Moving half of a small screw terminal: an M3 screw lifts this part, which presses the wire up against a fixed bar. Datum: screw axis at the level where the wire lies when open, z up, mm.
- Bar: 2.6 wide, z 3 to 4, with a tip 4 wide and 1 thick starting 2.4 from the axis. This part goes on over the tip before assembly.
- Screw: stands on the bar at z 4; its thread starts 1.6 above its tip.
- Wires: 0.2 to 4 mm², gauge 2.4 wide by 2.8 high. Travel 3, down to nothing between wire face and bar.
- The wire entry spans z 0 to 3.1. No wire may slip beneath this part, even when it is fully raised.
- Pocket: 4.8 long, 4.3 wide at its narrowest, floor at z -2.6. The pocket keeps it from turning.
- Tightened to 0.5 N·m, up to 1,400 N.
- 1.2 million a year.

A closed ring has no seam to open under 1,400 N. I saw it from drawn C45 bar, 4.2 x 9.5 mm in section, in 4.4 mm lengths. Then the window is drilled and broached, the roof tapped M3, and the piece hardened to 30 HRC and zinc plated.

The window is 3.1 mm wide and 4.9 mm high. Turned on its side, it passes the bar's 4 mm tip. That leaves side walls of 0.55 mm: 1,400/(2 x 0.55 x 4.4) = 290 MPa in tension, with bending on top, against a yield near 700 MPa.

The roof is 2 mm thick, four turns of thread. When open, 1.3 mm of that is engaged, and all of it once the cage has risen.

The floor is 2.6 mm deep, far more than strength needs. Fully raised, its underside is only 0.4 mm above the entry's lower edge, so even a 0.2 mm² wire, 0.5 mm thick, can't pass below.

The part in CadQuery (millimetres):

```python
"""Clamp cage."""

import cadquery as cq

TRAVEL = 3
BAR_T = 1
BAR_TOP = TRAVEL + BAR_T
CAGE_L, CAGE_W, CAGE_H, CAGE_R, CAGE_FLOOR, CAGE_WINDOW = 4.4, 4.2, 9.5, 0.5, 2.6, (3.1, 4.9)
CAGE_ROOF = CAGE_H - CAGE_FLOOR
THREAD = 3

# a closed ring; its deep floor shuts the entry as it rises; no serrations
window = (
    cq.Workplane("XY")
    .box(CAGE_L, *CAGE_WINDOW, centered=(True, True, False))
    .edges("|X")
    .fillet(CAGE_R / 2)
)
cage = (
    cq.Workplane("XY", origin=(0, 0, -CAGE_FLOOR))
    .box(CAGE_L, CAGE_W, CAGE_H, centered=(True, True, False))
    .edges("|X")
    .fillet(CAGE_R)
    .cut(window)
    .faces(">Z")
    .workplane(origin=(0, 0, CAGE_ROOF))
    .hole(THREAD, CAGE_ROOF - BAR_TOP)
)

result = cage
```
